This is the turning face of a 12-station indexing table, 400 a year. It runs on needles and is driven through studs. Heights are above the machine bed.
- Tooling seats at 182, on six M8 and two 8 mm dowels on a 265 mm circle.
- It bears 15 kN down and 2,250 N m of tilt, with 0.02 mm axial run-out.
- Twelve studs on a 210 mm circle: shanks 21.05 mm, undercut over the last 2.5 mm below the heads; heads 24 mm from 166 to 181.7. One takes 5.9 kN sideways at 127. Their rollers reach up to 138.6.
- Needle cages without rings: 254 x 284 mm, top at 155.5; 120 x 155 mm, underside at 163; radial, 127 mm outside, 139 to 163.
- Seals: 290 mm lip between 159 and 169, 310 mm outside; 160x180x10 turning with the plate, top at 181.5; face seal, 136 mm, pressing up at 139.
- Housing: 248 mm bore up to 154.5, top at 169.
- Oil above the upper needles must drain down into the sump.

With needle cages that have no rings, the plate itself must be the track. It is turned from tempered 42CrMo4, and its three races, the rim seal's track and the hub's underside are induction hardened and ground. The top stays soft.

The hub is 246 mm across, 1 mm clear of the housing all round. The rim, at 320 mm, reaches 5 mm beyond the rim seal and shades it from chips. Its underside at 170.5 clears the housing by 1.5 mm.

Each stud has a 21 mm seat under a 24.2 mm pocket for its head. Over 24.5 mm of grip, 5.9 kN gives an edge pressure of 5,900 / (21 × 24.5) + 6 × 5,900 × 24.25 / (21 × 24.5²) = 80 N/mm², which tempered steel bears easily. The seats are finished after hardening, which would otherwise shift them.

The tooling holes are blind and end more than 8 mm above the main race. Two 4 mm holes on a 172 mm circle drain the oil from under the column's seal.

The part in CadQuery (millimetres):

```python
"""Plate."""

import math
import cadquery as cq

STATIONS = 12
STEP = 360 / STATIONS
LOOSE = 0.2
PITCH = {4: 0.7, 5: 0.8, 6: 1, 8: 1.25}
DOWEL_D = 8
DOWEL_GRIP = 0.02
DOWEL_SEAT_D = DOWEL_D - DOWEL_GRIP
BREAK = 0.3
INSIDE_R = 0.5
PLATE_D, PLATE_TOP, RIM_Z, RIM_CHAMFER = 320, 182, 170.5, 2.5
TOOL_CIRCLE, TOOL_HOLES, TOOL_DEPTH, TOOL_DOWEL_ANGLE = 265, 6, 12, -30
TOOL_TAP_LEAD, TOOL_DOWEL_LEAD = 1, 0.7
HUB_D = 246
HUB_Z = 139
RIM_SEAL, COLUMN_SEAL = (290, 310, 10), (160, 180, 10)  # bore, outside, width
RIM_LEAD = (2.3, 4)
RADIAL_CAGE = (120, 127, 24)
MAIN_CAGE = (254, 284, 3.5, 9.8, 269)
RACE_Z = (148.5, 152)
TOP_RACE_Z = 163
TOP_RACE_D = 164
MAIN_RACE_Z = RACE_Z[1] + MAIN_CAGE[2]
OVERFLOW_D, OVERFLOW_CIRCLE = 4, 172  # through the plate, from under the column seal to the sump
COLUMN_FLANGE_Z = 181.5
FOLLOWER_R, STUD_HEAD_D, STUD_CHAMFER = 105, 24, 0.3
STUD_D, STUD_Z = 21, (136, 166)  # diameter of the stud's seat; heights of the shank's lower end and of the head's underside


def polar(r, angle):
    return r * math.cos(math.radians(angle)), r * math.sin(math.radians(angle))


def circle_of(d, count, start=0):
    return [polar(d / 2, start + 360 * k / count) for k in range(count)]


STUDS = circle_of(2 * FOLLOWER_R, STATIONS, 270 - STEP / 2)  # the first two stand 15 degrees either side of -Y, where the cam that drives them runs
TOOL_TAPS, TOOL_DOWELS = circle_of(TOOL_CIRCLE, TOOL_HOLES), circle_of(TOOL_CIRCLE, 2, TOOL_DOWEL_ANGLE)
OVERFLOWS = circle_of(OVERFLOW_CIRCLE, 2)


def drilled(d, depth, lead):
    """The room of a blind hole that goes down from z = 0 and ends in the drill's point."""
    return (
        cq.Workplane("XZ")
        .polyline([(0, 0), (0, -depth - 0.3 * d), (d / 2, -depth), (d / 2, -lead), (d / 2 + lead, 0)])
        .close()
        .revolve(360, (0, 0, 0), (0, 1, 0))
    )


def bored(d, depth, lead, root):
    """The room of a seat that goes down from z = 0, with a chamfer at its mouth, and a radius at its root."""
    return (
        cq.Workplane("XZ")
        .moveTo(0, 0)
        .lineTo(0, -depth)
        .lineTo(d / 2 - root, -depth)
        .tangentArcPoint((root, root))
        .lineTo(d / 2, -lead)
        .lineTo(d / 2 + lead, 0)
        .close()
        .revolve(360, (0, 0, 0), (0, 1, 0))
    )


def tapped(d, depth, lead):
    """The room of a blind tapped hole, drilled three pitches deeper than its thread."""
    drill = round(d - PITCH[d], 1)
    bottom = depth + 3 * PITCH[d]
    return (
        cq.Workplane("XZ")
        .polyline([
            (0, 0), (0, -bottom - 0.3 * drill), (drill / 2, -bottom), (drill / 2, -depth),
            (d / 2, -depth), (d / 2, -lead), (d / 2 + lead, 0),
        ])
        .close()
        .revolve(360, (0, 0, 0), (0, 1, 0))
    )


def on_top(room, points):
    """The same room at each of the points on the plate's top."""
    shape = room.val()
    return (
        cq.Workplane("XY", origin=(0, 0, PLATE_TOP))
        .pushPoints(points)
        .eachpoint(lambda loc: shape.moved(loc), True)
    )


rim, seal, hub, bore, pocket = PLATE_D / 2, RIM_SEAL[0] / 2, HUB_D / 2, RADIAL_CAGE[1] / 2, COLUMN_SEAL[1] / 2
seal_z, room = COLUMN_FLANGE_Z - COLUMN_SEAL[2], TOP_RACE_D / 2

plate = (
    cq.Workplane("XZ")
    .moveTo(bore + 0.5, HUB_Z)
    .lineTo(hub - 1, HUB_Z)
    .lineTo(hub, HUB_Z + 1)
    .lineTo(hub, MAIN_RACE_Z - INSIDE_R)
    .tangentArcPoint((INSIDE_R, INSIDE_R))
    .lineTo(seal - RIM_LEAD[0], MAIN_RACE_Z)
    .lineTo(seal, MAIN_RACE_Z + RIM_LEAD[1])
    .lineTo(seal, RIM_Z - 1)
    .tangentArcPoint((1, 1))
    .lineTo(rim - 0.5, RIM_Z)
    .lineTo(rim, RIM_Z + 0.5)
    .lineTo(rim, PLATE_TOP - RIM_CHAMFER)
    .lineTo(rim - RIM_CHAMFER, PLATE_TOP)
    .lineTo(pocket + 0.5, PLATE_TOP)
    .lineTo(pocket, PLATE_TOP - 1)
    .lineTo(pocket, seal_z + INSIDE_R)
    .tangentArcPoint((-INSIDE_R, -INSIDE_R))
    .lineTo(room + BREAK, seal_z)
    .lineTo(room, seal_z - BREAK)
    .lineTo(room, TOP_RACE_Z + 1)
    .tangentArcPoint((-1, -1))
    .lineTo(bore + BREAK, TOP_RACE_Z)
    .lineTo(bore, TOP_RACE_Z - BREAK)
    .lineTo(bore, HUB_Z + 0.5)
    .close()
    .revolve(360, (0, 0, 0), (0, 1, 0))
)

stud_seat = bored(STUD_HEAD_D + LOOSE, PLATE_TOP - STUD_Z[1], STUD_CHAMFER, INSIDE_R)
plate = (
    plate
    .cut(on_top(stud_seat, STUDS))
    .cut(on_top(tapped(8, TOOL_DEPTH, TOOL_TAP_LEAD), TOOL_TAPS))
    .cut(on_top(drilled(DOWEL_SEAT_D, TOOL_DEPTH + 1, TOOL_DOWEL_LEAD), TOOL_DOWELS))
)

top = cq.Workplane("XY", origin=(0, 0, PLATE_TOP))
plate = plate.copyWorkplane(top).pushPoints(STUDS).hole(STUD_D)
plate = plate.copyWorkplane(top).pushPoints(OVERFLOWS).hole(OVERFLOW_D)

result = plate
```
